Each arm of a dancing robot hangs from a drive that must be held between the front and back plates of the trunk, against 30 N m about the drive's axis and 30 N m about the fore-and-aft axis. With y outward from the robot's middle plane, x forward and z up from shoulder height, the drive lies along y at x = 4 mm, 60 mm across, from y = 36 to its output face at 96, with a 45 mm pilot whose shoulder is at 91.5 and six M2.5 threads on a 53 mm circle. The 4 mm plates' inner faces stand at x = ±41 and have M4 clearance holes at y = 58, z = ±6; left and right shoulders together need 100 a year.

One shape can serve both shoulders if it is the same above and below the drive's axis: turned over, it fits the other side. I mill it from 7075 on that basis.

A barrel of 66 mm outside and 61 mm inside surrounds the drive, with a 4 mm ring at its outer end for the pilot and screws. A web 16 mm thick, from y = 50 to 66, reaches out to both plates and is tapped M4. The front threads have 7 mm of metal, and a 10 mm screw uses 6 of it.

The 30 N m about the drive's axis is easy, as the plates are 82 mm apart. The fore-and-aft moment is harder, because the screws are only 12 mm apart: 30,000/12/2 = 1,250 N across each. In shear that is about 140 N/mm², well within a grade 10.9 screw, but friction alone does not hold it: an M4 clamps with about 6,000 N, which at a friction of 0.15 resists only 900 N. On screws alone the joint would be 350 N short at each, and the mount could rock about 2.4° each way in the plates' 4.5 mm holes. So two hardened 3 x 10 mm dowels join it to each plate, at y = 54 and 62 and z = 0. I ask the plates' designer for 2.8 mm pilot holes there, four in each plate for the two shoulders; the web is drilled through them, and plate and web are reamed together to 3 mm while the drive is out. Pressed in flush with the plates, the dowels end 0.5 mm short of the barrel's bore at the front, and further from it at the back. They take 15,000/8 = 1,875 N each, or 156 N/mm² on the plate's holes, which 6061 bears. With them in, this joint is still to be tested for slip.

CAD program (FreeCAD, mm):

```python
"""Shoulder mount. Drawn about the shoulder's height; turned over, it serves the right side."""

import math
import FreeCAD as App
import Part
from FreeCAD import Vector

SHOULDER_X = 4
SHOULDER_FACE = 96
LEAD = 0.4  # lead-in chamfer
RUN = 0.5  # between faces that turn on each other
CLEAR = {2: 2.4, 2.5: 2.9, 3: 3.4, 4: 4.5, 5: 5.5}  # ISO 273, medium
MEDIUM = dict(d=60, length=60, nose=4.5, boss=45, mount=(2.5, 53, 6))
MOUNT_HEAD = {3: (6, 3), 2.5: (5, 1.5), 2: (4.2, 2)}
CAGE_X = 41
CAGE_Y = 66
SHOULDER_EDGE = [(58, z) for z in (-6, 6)]
SHOULDER_DOWELS = [(y, 0) for y in (54, 62)]
WAY = {"x": Vector(1, 0, 0), "y": Vector(0, 1, 0)}


def polar(r, angles, centre=(0, 0)):
    return [(centre[0] + r * math.cos(math.radians(a)), centre[1] + r * math.sin(math.radians(a))) for a in angles]


def discs(axis, a, b, d, spots):
    """Cylinders from a to b along the axis; spots are (y, z) along x and (x, z) along y."""
    low = min(a, b)
    bases = [Vector(low, u, v) if axis == "x" else Vector(u, low, v) for u, v in spots]
    return [Part.makeCylinder(d / 2, abs(b - a), base, WAY[axis]) for base in bases]


def bolt_circle(screws, angle=0, centre=(0, 0)):
    """Evenly spaced holes that straddle the direction angle."""
    _, circle, count = screws
    return polar(circle / 2, [angle + 360 * (k + 0.5) / count for k in range(count)], centre)


def mount_seat(s, face, angle, centre):
    """Room for a drive's barrel, the bore for its cap's pilot, and counterbored holes for its screws."""
    front, back = face - RUN, face - s["nose"]
    screw = s["mount"][0]
    holes, (head, sunk) = bolt_circle(s["mount"], angle, centre), MOUNT_HEAD[screw]
    tools = discs("y", back, back - s["length"], s["d"] + 1, [centre])
    tools += discs("y", front, back, s["boss"], [centre])
    mouth = Vector(centre[0], back, centre[1])
    tools.append(Part.makeCone(s["boss"] / 2 + LEAD, s["boss"] / 2 - LEAD, 2 * LEAD, mouth, WAY["y"]))
    tools += discs("y", front, back, CLEAR[screw], holes)
    tools += discs("y", front, front - sunk, head, holes)
    return tools


barrel = discs("y", 50, SHOULDER_FACE - RUN, MEDIUM["d"] + 6, [(SHOULDER_X, 0)])[0]

corners = [(-CAGE_X, -12), (-16, -34), (22, -34), (CAGE_X, -12), (CAGE_X, 12), (22, 34), (-16, 34), (-CAGE_X, 12)]
points = [Vector(x, 50, z) for x, z in corners]
base = Part.Face(Part.makePolygon(points + points[:1])).extrude(Vector(0, CAGE_Y - 50, 0))
middle = (50 + CAGE_Y) / 2
rounded = [e for e in base.Edges if abs(e.CenterOfMass.y - middle) < 0.1 and abs(e.CenterOfMass.z) > 33.9]
base = base.makeFillet(10, rounded)

part = base.fuse(barrel).removeSplitter()
for tool in mount_seat(MEDIUM, SHOULDER_FACE, 180, (SHOULDER_X, 0)):
    part = part.cut(tool)
for tool in discs("x", -CAGE_X, CAGE_X, 4, SHOULDER_EDGE):
    part = part.cut(tool)
for tool in discs("x", -CAGE_X, CAGE_X, 3, SHOULDER_DOWELS):  # drilled and reamed together with the plates
    part = part.cut(tool)

result = part.removeSplitter()
Part.show(result)
```
